This is the surface that a razor blade lands on in a small hand chopper, and the owner must be able to shift it when it wears and later renew it. It lies loose in a milled aluminium pocket 100.2 mm square and 2 mm deep, with 1.2 mm corner radii, and should finish flush with the deck within 0.2 mm; the blade comes down on the pocket's centreline, from one wall to 34.5 mm in, with up to 1,020 N close to that wall. Rooms run from 10 to 35 °C, and we need 3,000 a year plus spares.

Self-healing cutting-mat sheet, with soft PVC skins, closes behind the edge and spares the blade. It is bought laminated at 2 mm, which brings it flush with the deck.

A plain square fits the pocket four ways and either face up. Each groove runs in 34.5 mm from the middle of one side, so it ends about 15 mm short of the centre and the four never meet: eight fresh places per mat.

It is cut to 99.6 mm. A steel-rule die holds about ±0.2, and PVC grows some 0.06 mm more than the aluminium for every 10 K. The largest mat therefore has 0.4 mm of play at 20 °C and 0.3 at 35 °C, and still drops in flat. Die-cutting also avoids the laser, which must not be used on PVC. The corners are rounded by 1.2 mm like the pocket's.

CAD program (FreeCAD, mm):

```python
"""Mat."""

import FreeCAD as App
import Part
from FreeCAD import Vector

MAT_W = 99.6
MAT_T = 2
MAT_R = 1.2

mat = Part.makeBox(MAT_W, MAT_W, MAT_T, Vector(-MAT_W / 2, -MAT_W / 2, 0))

vertical_edges = [
    e for e in mat.Edges
    if abs(e.Vertexes[0].Z - e.Vertexes[1].Z) > MAT_T / 2
]
result = mat.makeFillet(MAT_R, vertical_edges)

Part.show(result)
```
